When a robotic pool cleaner is lifted out, water leaves through openings in its sides, each set closed by a rubber flap while the pump sucks. This part holds the flap and shields it. One serves each side, so 60,000 are needed a year. Places are from the flap's centre, on the flat chassis wall.
- Flap: 68 × 42 mm, 1.5 thick, hung on two 3 mm pins at 22 either side, 16 up. The pins stand 3 mm out of the wall.
- Openings: three of 17 × 24 mm at 21 mm pitch, centred 5 below.
- Bosses for 3.9 mm screws: 46 either side, 6 up, faces 8 mm out from the wall.
- The track's teeth pass 28 below; outward there are 41 mm of room, from the wall to the track's side cover.
- The flap must be held along its top, swing freely below, and not come off its pins.
- Pool water, grit thrown by the track.

The part is a small hood in polypropylene, which pool water does not harm. All its walls draw one way, so a plain two-plate injection mould makes it, and its symmetry lets one tool serve both sides.

A plate of 78 × 47 × 2.5 mm sits on the two bosses by its ears, 8 mm off the chassis. Walls close it at the top and both ends; the bottom is open, so water leaves downward and grit from the track meets the plate.

Inside, a bar 2.4 mm thick runs across just below the pins, 12.5 mm above the flap's centre. It stops 1.28 mm from the chassis, so it squeezes the 1.5 mm rubber by 15% along its whole top edge. The openings end 5.5 mm below the bar's middle, and the flap hinges there.

The open bottom measures about 74 × 8 mm, and the edge of the open flap takes 68 × 1.5 mm of that. This leaves 490 mm², 40% of the area of the three openings, so it sets how fast the robot drains. That is the price of a shallow hood.

CAD program (CadQuery, mm):

```python
"""Bypass cover. It clamps a drain flap's top edge and lets the water out below.

x and y are measured from the flap's centre, y upward. z points outward from the robot's middle; the chassis wall is at z = TUB_X.
"""

import cadquery as cq

THIN = 2.5
CLEAR_D = 4.4
TUB_X = 155.5
FLAP_PINS = (22, 16)
FLAP_T = 1.5
BYPASS, BYPASS_X, BYPASS_SCREW = (78, 47), 163.5, 46
WALL = 2.2


def rounded(width, depth, radius):
    return cq.Sketch().rect(width, depth).vertices().fillet(radius)


def plane(y):
    """The underside of the plate, centred at height y."""
    return cq.Workplane("XY", origin=(0, y, BYPASS_X))


width, height = BYPASS

# Plate with an ear and a screw hole on each side
plate = (
    plane(1.5)
    .placeSketch(rounded(width, height, 3))
    .extrude(THIN)
    .union(plane(6).slot2D(2 * BYPASS_SCREW + 12, 12).extrude(THIN))
    .cut(plane(6).pushPoints([(-BYPASS_SCREW, 0), (BYPASS_SCREW, 0)]).circle(CLEAR_D / 2).extrude(THIN))
)

# Drafted skirt down to the chassis wall, open at the bottom
hollow = (
    plane(-3.5)
    .placeSketch(rounded(width - 2 * WALL, height + 10 - 2 * WALL, 3 - WALL))
    .extrude(TUB_X - 1 - BYPASS_X, taper=-1)
)
skirt = (
    plane(1.5)
    .placeSketch(rounded(width, height, 3))
    .extrude(TUB_X - BYPASS_X, taper=1)
    .cut(hollow)
)

# Rib that presses on the flap's top edge
rib = (
    plane(FLAP_PINS[1] - 3.5)
    .rect(width - 3, 2.4)
    .extrude(TUB_X + FLAP_T * 0.85 - BYPASS_X, taper=1)
)

result = plate.union(skirt).union(rib)
```
